- Holds a sample cup and, underneath, the motor that shakes it. It hangs free on four springs.
- Datum: centre of its underside, z up.
- Cup: 48.5 mm across, 57 mm tall. On ±x and ±y it has flat notches 0.35 mm deep, 16.8 to 20.8 mm above its base. It must stay in under shaking and come out by hand, straight up until free, below a chute at z 87.
- Motor housing: metal ears on the underside, M2 screws at (±18.6, 0) and (0, ±10.2).
- Springs: level loops of 1.2 mm wire at radius 30 on ±x and ±y, z 2.5. Each pulls 18.4 N outward, up to 48 N in a knock.
- Shaking: 6.5 N at 200 Hz, with 0.17 kg of soil.
- Abrasive dust; 160 °C beside the motor.
- Ten a year.

The cup has to snap in, so something must spring, and at 160 °C few plastics will do. PPSU bears 180 °C. Aluminium fingers of the same shape would be about 30 times stiffer. At ten a year it is milled from plate.

It is a cross of 14 mm wide arms with a 6 mm floor and a finger at each end. The fingers stand 0.2 mm clear of the cup and end at z 28.5. With the holder at its rest height, the lifted cup then reaches 85.5, under the chute.

Each finger has a 0.5 mm bead, which the cup's wall pushes back by 0.3 mm. Once home, its 8° ramp bears on the notch's lower edge and presses the cup down. The pull-out force, about 18 N by estimate, is to be tested. Two slots of 2 by 12 mm pierce each finger.

The spring eyes are 2 mm bores in 3.2 mm bosses, countersunk so that the loops bear inside. Four 3 mm holes take metal inserts for the motor's screws.

The model, in CadQuery:

```python
"""Cup holder. A cross along x and y, with a finger at each end."""

from math import acos, atan2, hypot, pi, radians, sqrt, tan
import cadquery as cq

INSERT_D = 3
ROUND_R = 1
SPRING_Z, EYE_D, EYE_MOUTH = 21, 2, 3  # the eyes are countersunk, so that the hooks bear inside them
HOLDER_Z, HOLDER_FLOOR, HOLDER_R, HOLDER_BLEND_R, FINGER_W, FINGER_TOP, FINGER_CORNER_R = 18.5, 6, 27.4, 6, 14, 28.5, 5
POCKET_DEPTH, POCKET_RIB, POCKET_TO, POCKET_R = 1.5, 1.8, 22, 3.2
FINGER_SLOT, FINGER_SLOT_Z, FINGER_SLOT_PITCH = (2, 12), 15, 8
LUG_R, LUG_T, LUG_TOP = 30, 2, 26
BOSS_W, BOSS_MOAT, BOSS_BLEND_R = 3.2, 3, 2  # the boss round the lug's eye, and the ring milled clear round it
CUP_D = 48.5
CUP_PLAY = 0.2
BEAD_Z, BEAD_H, BEAD_ANGLE, BEAD_CREST, FINGER_FLARE = 20, 0.5, 8, 0.6, 0.2  # each finger springs as a whole, and its bead snaps into a notch of the cup
HOUSING_SCREWS = [(18.6, 0), (-18.6, 0), (0, 10.2), (0, -10.2)]
SIDES = (1, -1)
QUARTERS = (0, 90, 180, 270)


def eye(width):
    """The cutter of a spring eye along y, through a lug so wide."""
    land = width / 2 - (EYE_MOUTH - EYE_D) / 2
    return (
        cq.Workplane("XY")
        .polyline([(0, -width / 2), (EYE_MOUTH / 2, -width / 2), (EYE_D / 2, -land), (EYE_D / 2, land), (EYE_MOUTH / 2, width / 2), (0, width / 2)])
        .close()
        .revolve(360, (0, 0, 0), (0, 1, 0))
    )


FINGER_X, LUG_Z = CUP_D / 2 + CUP_PLAY, SPRING_Z - HOLDER_Z
CREST_X, CREST_Z = FINGER_X - BEAD_H, BEAD_Z + BEAD_H / tan(radians(BEAD_ANGLE))
BEAD_LEAD_IN = [(CREST_X, CREST_Z + BEAD_CREST), (FINGER_X + FINGER_FLARE, FINGER_TOP)]
RIB_FLANKS = [(BOSS_W, -FINGER_CORNER_R), (LUG_T, 2 * LUG_Z)]  # the rib's width, and the height from which it holds
POCKET_HALF_W, POCKET_FROM = FINGER_W / 2 - POCKET_RIB, POCKET_RIB / sqrt(2)
FLOOR_POCKET = [
    (POCKET_FROM, 0), (POCKET_FROM + POCKET_HALF_W, -POCKET_HALF_W), (POCKET_TO, -POCKET_HALF_W), (POCKET_TO, POCKET_HALF_W), (POCKET_FROM + POCKET_HALF_W, POCKET_HALF_W)]


def lug_outline():
    """The rib on a finger's back, as (x, z) corners: it runs from the lug's heel up to the finger's face."""
    turn = atan2(LUG_TOP - LUG_Z, HOLDER_R - LUG_R) - acos(LUG_Z / hypot(HOLDER_R - LUG_R, LUG_TOP - LUG_Z))
    heel = LUG_R + LUG_Z * tan((turn + pi / 2) / 2)
    return [(HOLDER_R, 0), (heel, 0), (HOLDER_R, LUG_TOP)]


# the cross, with its floor pockets
holder = (
    cq.Workplane("XY")
    .rect(2 * FINGER_X, FINGER_W)
    .extrude(HOLDER_FLOOR)
    .union(cq.Workplane("XY").rect(FINGER_W, 2 * FINGER_X).extrude(HOLDER_FLOOR))
    .edges("|Z")
    .edges(cq.selectors.BoxSelector((-FINGER_W, -FINGER_W, 0), (FINGER_W, FINGER_W, HOLDER_FLOOR)))
    .fillet(HOLDER_BLEND_R)
)
pocket = (
    cq.Workplane("XY", origin=(0, 0, HOLDER_FLOOR))
    .polyline(FLOOR_POCKET)
    .close()
    .extrude(-POCKET_DEPTH)
    .edges("|Z")
    .fillet(POCKET_R)
)
for angle in QUARTERS:
    holder = holder.cut(pocket.rotate((0, 0, 0), (0, 0, 1), angle))

# the finger on +x, with its bead and slots
finger = (
    cq.Workplane("YZ", origin=(CREST_X, 0, FINGER_TOP / 2))
    .rect(FINGER_W, FINGER_TOP)
    .extrude(HOLDER_R - CREST_X)
    .edges("|X and >Z")
    .fillet(FINGER_CORNER_R)
    .faces(">X")
    .edges("not <Z")
    .fillet(ROUND_R)
)
cup = (
    cq.Workplane("XZ")
    .polyline([(0, 0), (FINGER_X, 0), (FINGER_X, BEAD_Z), (CREST_X, CREST_Z), *BEAD_LEAD_IN, (0, FINGER_TOP)])
    .close()
    .extrude(FINGER_W, both=True)
)
slots = (
    cq.Workplane("YZ", origin=(0, 0, FINGER_SLOT_Z))
    .rarray(FINGER_SLOT_PITCH, 1, 2, 1)
    .slot2D(FINGER_SLOT[1], FINGER_SLOT[0], 90)
    .extrude(HOLDER_R)
)
finger = finger.cut(cup).cut(slots)

# the rib and its lug
lug = (
    cq.Workplane("XZ")
    .polyline(lug_outline())
    .close()
    .extrude(BOSS_W / 2 + ROUND_R, both=True)
    .edges(">X")
    .fillet(LUG_Z)
)
finger = finger.union(lug)
for width, start in RIB_FLANKS:
    flanks = (
        cq.Workplane("YZ", origin=(HOLDER_R, 0, 0))
        .pushPoints([(side * (width + FINGER_W) / 2, start + FINGER_TOP) for side in SIDES])
        .rect(FINGER_W, 2 * FINGER_TOP)
        .extrude(FINGER_W)
        .edges("|X")
        .fillet(BOSS_BLEND_R)
        .faces("<X")
        .edges()
        .fillet(ROUND_R)
    )
    finger = finger.cut(flanks)

moat_r = LUG_Z + BOSS_MOAT
for side in SIDES:
    moat = (
        cq.Workplane("XZ", origin=(LUG_R, -side * LUG_T / 2, LUG_Z))
        .moveTo(LUG_Z, 0)
        .lineTo(moat_r, 0)
        .threePointArc((moat_r / sqrt(2), moat_r / sqrt(2)), (0, moat_r))
        .threePointArc((-BOSS_MOAT / 2, LUG_Z + BOSS_MOAT / 2), (0, LUG_Z))
        .threePointArc((LUG_Z / sqrt(2), LUG_Z / sqrt(2)), (LUG_Z, 0))
        .close()
        .extrude(side * BOSS_W)
    )
    finger = finger.cut(moat)
finger = finger.cut(eye(BOSS_W).translate((LUG_R, 0, LUG_Z)))

for angle in QUARTERS:
    holder = holder.union(finger.rotate((0, 0, 0), (0, 0, 1), angle))
holder = holder.cut(cq.Workplane("XY").pushPoints(HOUSING_SCREWS).circle(INSERT_D / 2).extrude(HOLDER_FLOOR))

result = holder
```
